Inside a music box, a hollow wooden castanet of 76 mm diameter and under 0.1 kg has to be held upright over an iron plate while six small beaters tap its front. Its flat back has a 2.8 mm pilot hole, 12.5 mm deep, at the centre, which must come 39 mm above the plate; the plate is 12 mm thick and offers two 4.3 mm holes, 15 mm apart, centred under the castanet's axis with their line 4 mm behind its back. There is 31 mm of free depth behind the castanet, and 60 supports are made a year.

The castanet has one hole and the plate two, so a single upright between them is enough. It is milled from brass C360, 8 mm thick, which centres the plate's holes in its thickness.

The foot is 24 mm wide, so both M4 threads, 10 mm deep, have at least 2 mm of brass around them. M4 × 20 screws from under the plate reach 8 mm into them. Above the foot the post narrows to 13 mm and ends in a rounded top 8.5 mm above the hole.

The castanet is held by a 4 × 20 mm wood screw through a 4.5 mm hole. The 8 mm post leaves 12 mm of screw in the wood, which suits the pilot hole. The hole is countersunk to 8 mm at the back, so the head lies flush, and 2.5 mm of brass remains on each side of it.

The model, in CadQuery:

```python
"""Castanet post, drawn lying down: +Y is up, the plate's top is at y = -39 and the castanet's back at z = 0."""

import cadquery as cq

BED_Z = 143
BRIDGE_T = 8
BRIDGE_SCREW = 7.5
CASTANET_Z = 182

height = CASTANET_Z - BED_Z
bore = 4.5

foot = (
    cq.Workplane("XY")
    .box(24, 12.5, BRIDGE_T, centered=(True, False, False))
    .translate((0, -height, 0))
    .edges("|Z and >Y")
    .fillet(2)
)
upright = (
    cq.Workplane("XY")
    .box(13, height + 8.5, BRIDGE_T, centered=(True, False, False))
    .translate((0, -height, 0))
    .edges("|Z and >Y")
    .fillet(5.4)
)
post = (
    foot.union(upright)
    .edges(cq.selectors.BoxSelector((-7, 12 - height, 0), (7, 13 - height, BRIDGE_T)))
    .fillet(2.5)
)

# An upright with its bore at the origin, screwed on from under the bedplate.
screws = (
    cq.Workplane("XZ", origin=(0, -height, 0))
    .pushPoints([(-BRIDGE_SCREW, BRIDGE_T / 2), (BRIDGE_SCREW, BRIDGE_T / 2)])
    .circle(4 / 2)
    .extrude(-10)
)
post = post.cut(screws)

result = (
    post.copyWorkplane(cq.Workplane("XY", origin=(0, 0, BRIDGE_T)))
    .cskHole(bore, 8, 90)
)
```
